- Job: the sliding layer in a drone arm's hinge, between an ear of the arm and a cheek of the frame. It should give a steady drag while the arm is folded by hand.
- Datum: the hinge axis, with x outward along the open arm and y toward its latch.
- An M8 bolt runs on the axis and clamps the whole stack. Its preload must last.
- Ear and cheek are 1 mm apart, both cast or plate aluminium.
- The ear's face ends at x = -14. A trough crosses it from y = 22.7 to 41.3, and a pocket 9 mm wide, centred on x = 0, runs from y = 8 into the trough.
- A fixed 10 mm stop pin stands at x = -19, y = 50.
- On one of the two cheeks an arm detector of plastic, 12 mm high, stands at x = -25 to -16 and y = 7 to 17.
- The arm turns up to 130 degrees, and the plate may turn with it.
- Lift: 335 N along the axis, acting at x = 765. Bolt and plates share its moment of 256 N m.
- Dust, pesticide and water.
- 240,000 a year.

A polymer washer slides well, but the bolt clamps through this layer, and a polymer would creep and let the preload go. Phosphor bronze keeps its thickness, runs against aluminium without seizing and itself stands wet dirt. But where it is wet, bronze makes the aluminium beside it corrode, so both sides get waterproof grease at assembly and again at each service of the hinge.

At 240,000 a year it is stamped from 1 mm strip, the full gap, and tumbled to take off the burr. The hole is 8.3 mm for the M8 bolt.

A round washer would bear only close to the bolt. This plate widens toward the latch and reaches y = 43, across the trough. More than 500 mm² lie on the ear near the hinge. Even if the plates took the whole moment, as 15 kN on two halves whose middles are 17 mm apart, each half would see about 60 MPa, which bronze bears. The farthest corner is 47 mm from the axis, and the stop pin begins at 48.5 mm, so the plate can turn past the pin. Its inboard edge lies 2 mm inside the ear's end.

Nothing would make a flat plate keep to the ear. If it drifted about 14 degrees past the open arm, its edge would strike the arm detector, which begins 17.5 mm from the axis. So a tab 8 mm wide is cut free in the plate, bent at y = 12 with an inside radius of 1 mm, and reaches 3 mm into the ear's pocket. With the play in the pocket and on the bolt, the plate can turn less than 3 degrees against the ear, so it always turns with the arm. The slot round the tab is 1 mm wide and lies almost wholly over the pocket, so it takes only 6 mm² from the face on the ear. The pocket is packed with the same grease.

The two plates of an arm face opposite ways, so half of them have the tab bent up, as the program draws it, and half down. Turning a plate over wouldn't do instead: its wide side would then reach x = -23, where the detector stands.

CAD program (FreeCAD, mm):

```python
"""Friction plate. Lies between an ear and a cheek."""

import math
import FreeCAD as App
import Part
from FreeCAD import Vector

CLEVIS = 30
ROOT_H = 29
FRICTION_T = CLEVIS - ROOT_H
HINGE_HOLE = 8.1
TAB_W, TAB_Y, TAB_DEEP, TAB_BEND = 8, 12, 3, 1  # width, start of the bend, reach into the ear's pocket, inside radius


def belt(*discs):
    """The flat face that a belt round these discs (x, y, radius), listed anticlockwise, would enclose."""
    runs = []
    for (x0, y0, r0), (x1, y1, r1) in zip(discs, discs[1:] + discs[:1]):
        turn = math.atan2(y1 - y0, x1 - x0) - math.acos((r0 - r1) / math.hypot(x1 - x0, y1 - y0))
        out = Vector(math.cos(turn), math.sin(turn), 0)
        runs.append((Vector(x0, y0, 0) + out * r0, Vector(x1, y1, 0) + out * r1, out))
    edges = []
    for (a, b, out), (c, _, next_out), (x, y, r) in zip(runs, runs[1:] + runs[:1], discs[1:] + discs[:1]):
        middle = Vector(x, y, 0) + (out + next_out).normalize() * r
        edges += [Part.LineSegment(a, b).toShape(), Part.Arc(b, middle, c).toShape()]
    return Part.Face(Part.Wire(edges))


def tab_window():
    """The flat tab's place, with a 1 mm slot round it."""
    x, low, high = TAB_W / 2 + 0.5, TAB_Y - 0.5, TAB_Y + TAB_DEEP + 1.7
    return belt((-x, low, 0.5), (x, low, 0.5), (x, high, 0.5), (-x, high, 0.5))


def bent_tab():
    """The tab seen from the side, along y and z; it begins inside the plate."""
    y, t, r, tip = TAB_Y, FRICTION_T, TAB_BEND, FRICTION_T + TAB_DEEP
    spots = [(y - 2, 0), (y, 0), (y + r + t, r + t), (y + r + t, tip), (y + r, tip), (y + r, r + t), (y, t), (y - 2, t)]
    a, b, c, d, e, f, g, h = (Vector(-TAB_W / 2, *spot) for spot in spots)
    centre = Vector(-TAB_W / 2, y, r + t)
    out = Vector(0, 1, -1).normalize()
    return Part.Face(Part.Wire([
        Part.LineSegment(a, b).toShape(),
        Part.Arc(b, centre + out * (r + t), c).toShape(),
        Part.LineSegment(c, d).toShape(),
        Part.LineSegment(d, e).toShape(),
        Part.LineSegment(e, f).toShape(),
        Part.Arc(f, centre + out * r, g).toShape(),
        Part.LineSegment(g, h).toShape(),
        Part.LineSegment(h, a).toShape(),
    ]))


FRICTION_DISCS = [(0, 0, 11), (18, 14, 5), (18, 38, 5), (-7, 38, 5)]

plate = belt(*FRICTION_DISCS).extrude(Vector(0, 0, FRICTION_T))
plate = plate.cut(Part.makeCylinder((HINGE_HOLE + 0.2) / 2, FRICTION_T))
plate = plate.cut(tab_window().extrude(Vector(0, 0, FRICTION_T)))
# keys the plate to the ear; bent down on the other half of the plates
plate = plate.fuse(bent_tab().extrude(Vector(TAB_W, 0, 0))).removeSplitter()

result = plate
Part.show(result)
```
